In a robot gripper, this bracket carries the moving finger round a servo that gives 1.47 N·m. From the servo's mid-plane the horn's face is at 21 mm, with four M2 threads on a 16 mm circle, and a fixed bush with a 7.6 mm shank stands on the opposite side from 20.5 to 22.9 mm. The finger's flat root lies 28 mm from the axis, with M3 holes on a 16 mm square centred 13 mm to the forward side of the perpendicular; that perpendicular swings from 83° to 138° off the hand's forward direction, past a servo case that is 16 mm to each side and reaches 38.5 mm behind the axis. The yearly need is 300.

With the jaw wide open, the bracket swings back along the servo's case. A web centred on the perpendicular would run into the case's side. I therefore let it start at the perpendicular and extend 26 mm forward only, which keeps its inner face about 1.9 mm clear at the widest opening.

The rest follows from carrying the finger on both sides of the servo: a U with legs 42 mm apart, one screwed to the horn and one turning on the bush through an 8 mm hole. Each horn screw carries about 46 N at stall.

The legs are rounded about the axis and run out to the offset web, with a 12 mm radius on the forward corner of their outline. Four pressed-in M3 nuts in the web take the finger's screws from outside. The piece is laser-cut from 1.5 mm 5052-H32, bent twice and black anodised.

The part in FreeCAD (millimetres):

```python
"""Jaw bracket: a U that spans the servo from horn to bush, with its web to one side of the axis."""

import math
import FreeCAD as App
import Part
from FreeCAD import Vector

T = 1.5
CORNER = 2 * T
M2_HOLE = 2.4
CLINCH_HOLE = 4.2
GRID = 8  # pitch of every servo and bracket pattern
CENTRE_HOLE = 8
SQUARE = [(a * GRID, b * GRID) for a in (-1, 1) for b in (-1, 1)]
HORN_HOLES = [(GRID, 0), (0, GRID), (-GRID, 0), (0, -GRID)]
HORN_FACE = 21
SHORT_W, SHORT_REACH = 25, 28
JAW_WEB, JAW_CHEEK = 26, 9


def polar(length, angle):
    return Vector(length * math.cos(math.radians(angle)), length * math.sin(math.radians(angle)), 0)


def u_section(web, tips, span, t=T):
    """A U with its web's outer face at x = web, its legs to x = tips, and span between them."""
    inner, outer = span / 2, span / 2 + t
    x, z = web - 2 * t, inner - t  # centre of the upper bend
    d = math.sqrt(0.5)

    def line(a, b):
        return Part.makePolygon([Vector(a[0], 0, a[1]), Vector(b[0], 0, b[1])]).Edges[0]

    def bend(r, side):
        return Part.Arc(
            Vector(x, 0, side * (z + r)),
            Vector(x + r * d, 0, side * (z + r * d)),
            Vector(x + r, 0, side * z),
        ).toShape()

    edges = [
        line((tips, -outer), (x, -outer)),
        bend(2 * t, -1),
        line((web, -z), (web, z)),
        bend(2 * t, 1),
        line((x, outer), (tips, outer)),
        line((tips, outer), (tips, inner)),
        line((tips, inner), (x, inner)),
        bend(t, 1),
        line((web - t, z), (web - t, -z)),
        bend(t, -1),
        line((x, -inner), (tips, -inner)),
        line((tips, -inner), (tips, -outer)),
    ]
    return Part.Face(Part.Wire(edges))


nose, heel = SHORT_W / 2, SHORT_REACH - CORNER - 1
cheek = Vector(JAW_CHEEK, JAW_WEB, 0)
front = polar(nose, math.degrees(math.atan2(JAW_WEB, JAW_CHEEK) + math.acos(nose / cheek.Length)))
back = polar(nose, -math.degrees(math.acos(nose / heel)))

section = u_section(SHORT_REACH, -nose - 1, 2 * HORN_FACE)
section.translate(Vector(0, -JAW_WEB - 1, 0))
bracket = section.extrude(Vector(0, 2 * (JAW_WEB + 1), 0))

outline = Part.makePolygon([
    back,
    Vector(heel, 0, 0),
    Vector(SHORT_REACH + T, 0, 0),
    Vector(SHORT_REACH + T, JAW_WEB, 0),
    cheek,
    front,
])
arc = Part.Arc(front, Vector(-nose, 0, 0), back).toShape()
height = 4 * HORN_FACE
leg = Part.Face(Part.Wire(outline.Edges + [arc])).extrude(Vector(0, 0, height))
leg.translate(Vector(0, 0, -height / 2))
leg = leg.makeFillet(12, [e for e in leg.Edges if e.CenterOfMass.distanceToPoint(cheek) < 0.001])

holes = [Part.makeCylinder(CENTRE_HOLE / 2, height + 2, Vector(0, 0, -height / 2 - 1))]
for x, y in HORN_HOLES:
    holes.append(Part.makeCylinder(M2_HOLE / 2, height + 2, Vector(x, y, -height / 2 - 1)))
bracket = bracket.common(leg.cut(holes))

clinch_holes = [
    Part.makeCylinder(CLINCH_HOLE / 2, T + 1, Vector(SHORT_REACH - T - 0.5, JAW_WEB / 2 + a, b), Vector(1, 0, 0))
    for a, b in SQUARE
]
bracket = bracket.cut(clinch_holes)

result = bracket.removeSplitter()
Part.show(result)
```
